Design the body of a bench rack that holds 40 cryotubes while their caps are turned one-handed. Datum: centre of its underside, x lengthwise. Tubes stand in ten columns 19.5 mm apart in x and four rows 25 mm apart in y, centred. They are round-bottomed, 12 to 12.4 mm across, on star feet of 4, 6 or 8 points, 10.4 to 12.4 mm across, around an 8.2 mm core. A fill surface 15 mm above the tube's end must show. Tubes lift out freely.

Soft feet press in from below at x ±98, y ±48: pad 9 mm across and 2 mm thick, neck 5.7 × 1.5 mm long, head 6.6 mm, 5 mm deep in all.

One tube may bring 0.25 N·m either way, or 50 N down. Gloved fingers lift the rack by its ends. It sees −196 to 121 °C, steam and bleach, and must drain. Limits: 250 × 125 mm, 100 g. Yearly need: 20,000.

Steam, bleach and the mass limit point to a thin polypropylene shell, and 20,000 a year pays for an injection mould. I keep everything in a straight draw but the ledges in the foot sockets: they undercut by 0.25 mm a side and strip from their pins.

The wells are 12 mm deep, so the fill shows 3 mm above the deck. Their bore is 12.8 mm at the floor and 13.0 mm at the top, loose on every tube. Two opposed teeth stand in the gaps of any even star, 8.6 mm apart to clear the core. They widen from 1.2 mm to about 2.3 mm at the wall, where bending is greatest. The floor falls 4° to a 5 mm drain.

Deck and skirt are 1.6 mm thick. Ribs 9.9 mm deep tie the cups together and carry torque and push to the skirt.

Each corner socket has a 5.5 mm throat and a 6 mm bore, so a ledge holds the foot's head. A 2.5 mm slot drains it. Tabs 50 mm wide, over openings in the end walls, take the fingers.

The part in build123d (millimetres):

```python
"""Body."""

from math import cos, radians, tan
from build123d import *

DECK_L, DECK_W, HEIGHT = 199, 99, 24
FLARE = 10  # degrees, of the skirt
EDGE_R = 2
BASE_L, BASE_W, BASE_R = 209, 109, 3
LIP_H = 2.2
RIM_R = 0.6  # edges of lip and tabs
WALL, INNER_R = 1.6, 0.6
DRAFT, FINE_DRAFT = 1, 0.5  # degrees; the fine one in bores, on cups and on ribs
OVERALL_L, TAB_W, TAB_T, TAB_R = 219, 50, 2, 2
TAB_Z = 12.5  # underside of the tab, top of the opening
OPENING_W = 66
OPENING_SLOPE, OPENING_R = 5, 1.5
COLUMNS, ROWS, COLUMN_PITCH, ROW_PITCH = 10, 4, 19.5, 25
BORE_D, WELL_DEPTH = 12.8, 12  # at the rim of the floor
MOUTH_R = 0.8
CUP_WALL, DRAIN_D = 1.5, 5
FLOOR_FALL = 4  # degrees, toward the drain
ROOT_R = 0.4  # foot of the bore, roots of cups and ribs
RIB_T = 1
TEETH, STAR_D = 2, 8.6  # clear between the noses
NOSE_T, NOSE_H = 1.2, 1.6
TOOTH_FLANK, TOOTH_RISE, TOOTH_DRAFT = 15, 45, 2  # degrees: in plan, of the back, of the sides
TOOTH_R, TOOTH_ROOT_R = 0.5, 0.3
DIMPLE_D, DIMPLE_DEPTH, PIP_D = 8, 0.7, 2
FOOT_X, FOOT_Y, SOCKET_D = 98, 48, 6
THROAT_D, LEDGE_H, LEAD_IN = 5.5, 1.5, 0.4
SLOT_W = 2.5  # splits the socket from end to end, so that it rinses and drains
CEILING_Z = HEIGHT - WALL
FLOOR_Z = HEIGHT - WELL_DEPTH
CUP_Z = FLOOR_Z - CUP_WALL
RIB_H = CEILING_Z - TAB_Z  # down to the tabs, whose roots the ribs back
WELL_D = BORE_D + 2 * WELL_DEPTH * tan(radians(FINE_DRAFT))
WELLS = GridLocations(COLUMN_PITCH, ROW_PITCH, COLUMNS, ROWS).locations
ON_BASE = (Align.CENTER, Align.CENTER, Align.MIN)


def slope(degrees):
    return tan(radians(degrees))


def hood(inset, radius):
    """Deck and skirt as a solid, inset from their outer faces."""
    spread = 2 * (HEIGHT * slope(FLARE) - inset / cos(radians(FLARE)))
    with BuildPart() as solid:
        with BuildSketch():
            Rectangle(DECK_L + spread, DECK_W + spread)
        extrude(amount=HEIGHT - inset, taper=FLARE)
        fillet(solid.edges() - solid.edges().group_by(Axis.Z)[0], radius)
    return solid.part


def gate_dome(top):
    """The shallow dome that hangs from a face at the gate."""
    radius = (DIMPLE_D**2 / 4 + DIMPLE_DEPTH**2) / (2 * DIMPLE_DEPTH)
    with BuildPart() as dome:
        with Locations((0, 0, top - DIMPLE_DEPTH)):
            Sphere(radius, arc_size2=-60, align=ON_BASE)
    return dome.part


def cup():
    """The outside of one well, hanging from the deck."""
    top_r = WELL_D / 2 + CUP_WALL
    bottom_r = top_r - (CEILING_Z - CUP_Z) * slope(FINE_DRAFT)
    collar_r = top_r + 2 * ROOT_R
    with BuildPart() as solid:
        with BuildSketch(Plane.XZ) as profile:
            Polygon((0, CUP_Z), (bottom_r, CUP_Z), (top_r, CEILING_Z), (collar_r, CEILING_Z),
                    (collar_r, HEIGHT), (0, HEIGHT), align=None)
            fillet(profile.vertices().sort_by_distance((top_r, CEILING_Z))[0], ROOT_R)
            fillet(profile.vertices().sort_by_distance((bottom_r, CUP_Z))[0], CUP_WALL)
        revolve(axis=Axis.Z)
    return solid.part


def tooth():
    """One wedge of the star lock, on the floor at z = 0; it runs on into floor and wall."""
    length = WELL_D / 2 + CUP_WALL - STAR_D / 2
    with BuildPart() as wedge:
        with BuildSketch(Plane.XY.offset(-CUP_WALL)):
            with Locations((STAR_D / 2, 0)):
                Trapezoid(NOSE_T + 2 * length * slope(TOOTH_FLANK), length, 90 - TOOTH_FLANK,
                          rotation=90, align=(Align.CENTER, Align.MAX))
        extrude(amount=WELL_DEPTH)
        draft(wedge.faces().filter_by(Axis.Z, reverse=True), Plane.XY, TOOTH_DRAFT)
        split(bisect_by=Plane((STAR_D / 2, 0, NOSE_H), z_dir=(-slope(TOOTH_RISE), 0, 1)), keep=Keep.BOTTOM)
        buried = wedge.faces().sort_by(Axis.Z)[0].edges() + wedge.faces().sort_by(Axis.X)[-1].edges()
        fillet(wedge.edges() - buried, TOOTH_R)
    return wedge.part


def well():
    """The room in one well: rounded mouth, bore, star lock, and a floor that falls to the drain."""
    mouth_r, floor_r, drain_r = WELL_D / 2, BORE_D / 2, DRAIN_D / 2
    rim_r = mouth_r + 2 * MOUTH_R
    drain_z = FLOOR_Z - (floor_r - drain_r) * slope(FLOOR_FALL)
    with BuildPart() as room:
        with BuildSketch(Plane.YZ) as profile:
            Polygon((0, CUP_Z), (drain_r - (drain_z - CUP_Z) * slope(DRAFT), CUP_Z), (drain_r, drain_z),
                    (floor_r, FLOOR_Z), (mouth_r, HEIGHT), (rim_r, HEIGHT), (rim_r, HEIGHT + WALL),
                    (0, HEIGHT + WALL), align=None)
            fillet(profile.vertices().sort_by_distance((mouth_r, HEIGHT))[0], MOUTH_R)
            fillet(profile.vertices().sort_by_distance((floor_r, FLOOR_Z))[0], ROOT_R)
        revolve(axis=Axis.Z)
        with Locations((0, 0, FLOOR_Z)), PolarLocations(0, TEETH):
            add(tooth(), mode=Mode.SUBTRACT)
        fillet(room.edges(Select.NEW), TOOTH_ROOT_R)
    return room.part


def sockets():
    """Four slotted bosses that run out into the corners of the skirt, each with a ledge in its mouth."""
    bore_r, throat_r = SOCKET_D / 2, THROAT_D / 2
    boss_r = bore_r + CUP_WALL
    with BuildPart() as bosses:
        with BuildSketch():
            with Locations((FOOT_X - boss_r, FOOT_Y - boss_r)):
                RectangleRounded(4 * boss_r, 4 * boss_r, boss_r, align=Align.MIN)
        extrude(amount=HEIGHT)
        draft(bosses.faces().filter_by(Axis.Z, reverse=True), Plane.XY, -FINE_DRAFT)
        # Bore; the back of the ledge slopes 45 degrees, to strip from its pin
        with BuildSketch(Plane.XZ.shift_origin((FOOT_X, 0, 0)).offset(-FOOT_Y)):
            Polygon((0, 0), (throat_r + LEAD_IN, 0), (throat_r, LEAD_IN), (throat_r, LEDGE_H),
                    (bore_r, LEDGE_H + bore_r - throat_r), (bore_r - HEIGHT * slope(FINE_DRAFT), HEIGHT),
                    (0, HEIGHT), align=None)
        revolve(axis=Axis((FOOT_X, FOOT_Y, 0), (0, 0, 1)), mode=Mode.SUBTRACT)
        # Slot, from the hollow of the rack through to the corner of the skirt, which it cores out
        with BuildSketch():
            with Locations((FOOT_X, FOOT_Y)):
                Rectangle(3 * boss_r, SLOT_W, rotation=45)
        extrude(amount=HEIGHT, taper=FINE_DRAFT, mode=Mode.SUBTRACT)
        mirror(about=Plane.XZ)
        mirror(about=Plane.YZ)
    return bosses.part


def underside():
    """The hollow under the deck, between cups, ribs and sockets."""
    with BuildSketch() as rib:
        Trapezoid(RIB_T, RIB_H, 90 - FINE_DRAFT, rotation=180, align=(Align.CENTER, Align.MIN))
        Rectangle(3 * RIB_T, WALL, align=(Align.CENTER, Align.MIN))
        fillet(rib.vertices().sort_by_distance((0, 0))[:2], ROOT_R)
    with BuildPart() as room:
        add(hood(WALL, INNER_R))
        add(sockets(), mode=Mode.SUBTRACT)
        add(gate_dome(CEILING_Z), mode=Mode.SUBTRACT)
        # A rib along each row and each column ties the cups to the skirt
        for plane, pitch, count in ((Plane.YZ, ROW_PITCH, ROWS), (Plane.XZ, COLUMN_PITCH, COLUMNS)):
            with BuildSketch(plane):
                with Locations((0, CEILING_Z)), GridLocations(pitch, 0, count, 1):
                    add(rib.sketch)
            extrude(amount=BASE_L / 2, both=True, mode=Mode.SUBTRACT)
        with Locations(WELLS):
            add(cup(), mode=Mode.SUBTRACT)
    return room.part


def openings(reach=OVERALL_L / 2):
    """The finger openings in both ends of the skirt, out to x = reach."""
    start = DECK_L / 2 - WALL
    with BuildPart() as room:
        with BuildSketch(Plane.YZ.offset(start)) as arch:
            Trapezoid(OPENING_W, TAB_Z, 90 - OPENING_SLOPE, align=(Align.CENTER, Align.MIN))
            fillet(arch.vertices().group_by(Axis.Y)[-1], OPENING_R)
        extrude(amount=reach - start)
        mirror(about=Plane.YZ)
    return room.part


with BuildPart() as body:
    # Lip
    with BuildSketch():
        RectangleRounded(BASE_L, BASE_W, BASE_R)
    extrude(amount=LIP_H, taper=DRAFT)
    fillet(body.edges().group_by(Axis.Z)[-1], RIM_R)
    # Tabs
    with BuildSketch(Plane.XY.offset(TAB_Z)):
        RectangleRounded(OVERALL_L, TAB_W, TAB_R)
    extrude(amount=TAB_T, taper=DRAFT)
    fillet(body.edges().group_by(Axis.Z)[-1], RIM_R)
    # Deck and skirt, blended into the tabs
    add(hood(0, EDGE_R))
    add(openings(), mode=Mode.SUBTRACT)
    tab_tops = body.faces().filter_by(Axis.Z).filter_by_position(Axis.Z, TAB_Z + RIM_R, CEILING_Z)
    fillet([top.edges().sort_by_distance((0, 0, TAB_Z))[0] for top in tab_tops], RIM_R)
    # Gate dimple and pip
    add(gate_dome(HEIGHT), mode=Mode.SUBTRACT)
    with BuildSketch(Plane.XY.offset(CEILING_Z)):
        Circle(PIP_D / 2 + WALL * slope(DRAFT))
    extrude(amount=WALL, taper=DRAFT)
    # Hollow underside and wells
    add(underside(), mode=Mode.SUBTRACT)
    with Locations(WELLS):
        add(well(), mode=Mode.SUBTRACT)

result = body.part
```
